The front of a server cover needs a raised name plate, about 60 x 12 mm, on a flat face of powder-coated steel 0.8 mm thick. Four round holes of 2.8 mm are there to hold it. Measured from the middle of the name area, they lie 15.2 mm to the left and 21.2 mm to the right, 4.2 mm above and below the centre line.

Behind the sheet, ribs leave a clear radius of 2.5 mm round each hole. The plate sees fingers, cleaning cloths and room air at 10 to 35 °C, and carries no load. It must not come off from the front or turn. We need 40,000 a year.

With no load to carry, the plate can be moulded in ABS, which takes a clean surface and stakes well with heat. It is 58.5 x 12.4 mm and 2 mm thick. The sides lean in by 3 degrees and the front edge is rounded 0.3 mm, so a cloth doesn't snag.

Four pegs of 2.4 mm pass through the holes with 0.2 mm to spare all round, which leaves room for the coating. Their ends are melted into heads 4.2 mm across and 1 mm high. Each head covers the rim of its hole by 0.7 mm and stays inside the 2.5 mm radius between the ribs. Four points stop the plate from turning, and nothing can be undone from the front.

The model, in FreeCAD:

```python
"""Badge."""

import FreeCAD as App
import Part
from FreeCAD import Vector
from math import cos, radians, tan

SHEET = 0.8
PITCH = 7
COLUMN = PITCH * cos(radians(30))
BADGE_X, BADGE_L, BADGE_H, BADGE_T = -142.4, 58.5, 12.4, 2
PEG_COLUMNS, PEG_Z = (-26, -20), 4.2  # in steps of COLUMN from the middle of the cover; above and below the centre line
PEGS = [(column * COLUMN, up * PEG_Z) for column in PEG_COLUMNS for up in (-1, 1)]
PEG_D = 2.4
PEG_HEAD = 4.2
PEG_HEAD_H = 1
DRAFT = 1
FINE_DRAFT = 0.5


def outline(z, inset):
    """The rounded outline of the badge at height z, drawn in by inset."""
    x, y = BADGE_L / 2 - 1, BADGE_H / 2 - 1
    arcs = [
        Part.makeCircle(1 - inset, Vector(cx, cy, z), Vector(0, 0, 1), 90 * i, 90 * (i + 1))
        for i, (cx, cy) in enumerate([(x, y), (-x, y), (-x, -y), (x, -y)])
    ]
    edges = []
    for arc, following in zip(arcs, arcs[1:] + arcs[:1]):
        edges += [arc, Part.makeLine(arc.Vertexes[-1].Point, following.Vertexes[0].Point)]
    return Part.Wire(edges)


staked = True

pegs = [(x - BADGE_X, z) for x, z in PEGS]

# drawn lying on its back, then stood up to face -Y
badge = Part.makeLoft([outline(0, 0), outline(BADGE_T, BADGE_T * tan(radians(3 * DRAFT)))], True, True)
front = max(badge.Faces, key=lambda face: face.CenterOfMass.z)
badge = badge.makeFillet(0.3, front.Edges)
badge.rotate(Vector(0, 0, 0), Vector(1, 0, 0), 90)

back = Vector(0, 1, 0)
peg_l = SHEET + (0 if staked else PEG_HEAD_H * (PEG_HEAD / PEG_D) ** 2)
peg_end = PEG_D / 2 - peg_l * tan(radians(FINE_DRAFT))
parts = [Part.makeCone(PEG_D / 2, peg_end, peg_l, Vector(x, 0, z), back) for x, z in pegs]
if staked:
    parts += [Part.makeCylinder(PEG_HEAD / 2, PEG_HEAD_H, Vector(x, SHEET, z), back) for x, z in pegs]

result = badge.multiFuse(parts).removeSplitter()
Part.show(result)
```
